- Holds the pair of angular contact bearings that locate a ball screw. Three axes use it: 600 a year.
- Datum: end face of the drive housing, u = 0, outward positive, on the screw's axis.
- Housing: bore 36.02, in line with the motor; four M4 threads on a 46 circle, at 45°.
- Bearings: two of 12 × 28 × 8, from u = −10 to 6, against the screw's shoulder. Their widths vary by a tenth or so.
- A 20 mm lock nut turns behind them, from u = −20 to −10.
- A flat cap, 56 outside and 23 bore, goes on at u = 6 with the four screws. It must always clamp the outer rings.
- Axial load 2,200 N, both ways. Greased, dry.
- Nothing may pass u = −21.

Screw and motor stay in line only if the bearing seat is true to the housing's bore. So I turn the part from C45 bar and finish the 36 mm spigot and the 28 mm seat on the lathe in one chucking; it is then blackened.

The spigot enters the housing by 14 mm. A 56 mm flange, 5.4 mm thick, stops on the end face and passes the four screws through 4.5 mm holes. The seat ends at a shoulder at u = −10. Its bore of 23 mm leaves 1.5 mm round the lock nut.

The outer end stops at u = 5.4, so the bearings stand 0.6 mm proud and the cap bears on them at any width.

Toward the motor, the shoulder takes the thrust: 2,200 N over π(14² − 11.5²) = 200 mm² is 11 MPa. The cap never touches the flange, so the pull of its four screws passes through the shoulder too. Even with 2.5 kN from each, that makes 12,200 N, or 61 MPa, which is little for C45.

The model, in build123d:

```python
"""Bearing cartridge. Holds the screw's pair of thrust bearings; its spigot and their seat are turned in one chucking.

Here z and u run outward along the screw's axis from the motor's face; the housing's end face, the brief's u = 0, is at 58.
"""

from dataclasses import dataclass
from math import cos, radians, sin
from build123d import *

X = Vector(1, 0, 0)
Z = Vector(0, 0, 1)
ADD, CUT = Mode.ADD, Mode.SUBTRACT
screw_w = -5
housing_l = 58
cartridge_u, cartridge_d, cartridge_circle, cap_t = (44, 64), 56, 46, 5  # the thrust bearings' cartridge
nip_gap = 0.6  # the cap stands this far off the cartridge, and so bears on the outer ring at any width of the bearings
motor_pilot = 36
thrust_bearing = (12, 28, 8)
screw_hole = 23


def ring(circle, count, z=0, start=0):
    """Points on a bolt circle about the z axis."""
    turns = [radians(start + 360 * k / count) for k in range(count)]
    return [(circle / 2 * cos(a), circle / 2 * sin(a), z) for a in turns]


class C(float):
    """A chamfer of 45 degrees, where a sketch's corner would name its radius."""


def outline(points):
    """A sketch through corners (u, v); (u, v, radius) is rounded, and (u, v, C(size)) chamfered."""
    with BuildSketch() as sketch:
        Polygon(*[p[:2] for p in points], align=None)
        for bevelled, amount in sorted({(isinstance(p[2], C), p[2]) for p in points if len(p) > 2}):
            corners = [Vector(*p[:2]) for p in points if p[2:] == (amount,) and isinstance(p[2], C) == bevelled]
            (chamfer if bevelled else fillet)([v for v in sketch.vertices() if Vector(v) in corners], amount)
    return sketch.sketch


def turned(profile, mode=ADD):
    """Revolves corners (r, z) about the z axis."""
    revolve(Plane.XZ * outline(profile), Axis.Z, mode=mode)


def rod(starts, way, d, length, mode=ADD):
    """A cylinder from one point, or from each of a list."""
    with Locations(*[Plane(p, z_dir=way).location for p in (starts if isinstance(starts, list) else [starts])]):
        Cylinder(d / 2, length, align=(Align.CENTER, Align.CENTER, Align.MIN), mode=mode)


def bore(starts, way, d, depth):
    rod(starts, way, d, depth, CUT)


PITCH = {3: 0.5, 4: 0.7, 5: 0.8, 6: 1, 8: 1.25, 10: 1.5, 12: 1.75, 16: 2}
CLEARANCE = {3: 3.4, 4: 4.5, 5: 5.5, 6: 6.6, 8: 9, 10: 11}
COUNTERBORE = {3: 6.5, 4: 8, 5: 10, 6: 11, 8: 15}


def tapped(mouths, way, d, depth, pitch=None):
    """A thread that deep, in a core hole two pitches deeper."""
    pitch = pitch or PITCH[d]
    bore(mouths, way, d, depth)
    bore(mouths, way, d - pitch, depth + 2 * pitch)


@dataclass
class Holes:
    """A pattern of screws: the seats of their heads, the way they point, and the thickness that they clamp."""

    d: int
    length: float
    grip: float
    way: Vector
    seats: list

    def at(self, frame):
        plane = Plane(frame)
        way = plane.from_local_coords(self.way) - plane.origin
        return Holes(self.d, self.length, self.grip, way, [plane.from_local_coords(Vector(p)) for p in self.seats])

    def only(self, *picks):
        return Holes(self.d, self.length, self.grip, self.way, [self.seats[k] for k in picks])

    def clear(self, sunk=0):
        """Clearance holes, with a counterbore that deep."""
        bore(list(self.seats), self.way, CLEARANCE[self.d], self.grip)
        if sunk:
            bore(list(self.seats), -self.way, COUNTERBORE[self.d], sunk)

    @property
    def mouths(self):
        return [Vector(p) + self.way * self.grip for p in self.seats]

    @property
    def thread_depth(self):
        """Two pitches past the screw's tip."""
        return self.length - self.grip + 2 * PITCH[self.d]

    def tap(self):
        tapped(self.mouths, self.way, self.d, self.thread_depth)

    def threads(self):
        """Each thread's size, and where it begins and ends."""
        return [thread(False, self.d, PITCH[self.d], mouth, mouth + self.way * self.thread_depth) for mouth in self.mouths]


def thread(male, d, pitch, start, end):
    return {"male": male, "d": d, "pitch": pitch, "from": list(Vector(start)), "to": list(Vector(end))}


cap_holes = Holes(4, 20, cartridge_u[1] + cap_t - housing_l, -X, [(cartridge_u[1] + cap_t, v, screw_w + w) for v, w, _ in ring(cartridge_circle, 4, start=45)])

with BuildPart() as part:
    start, end, seat, spigot = cartridge_u[0], cartridge_u[1] - nip_gap, thrust_bearing[1] / 2, motor_pilot / 2
    shoulder = cartridge_u[1] - 2 * thrust_bearing[2]
    outside = [(spigot, start, C(0.5)), (spigot, housing_l), (cartridge_d / 2, housing_l, C(0.5)), (cartridge_d / 2, end, C(0.5))]
    turned([(screw_hole / 2, start), *outside, (seat, end, C(0.5)), (seat, shoulder), (screw_hole / 2, shoulder)])
    bore(ring(cartridge_circle, 4, housing_l, 45), Z, CLEARANCE[cap_holes.d], end - housing_l)

result = part.part
```
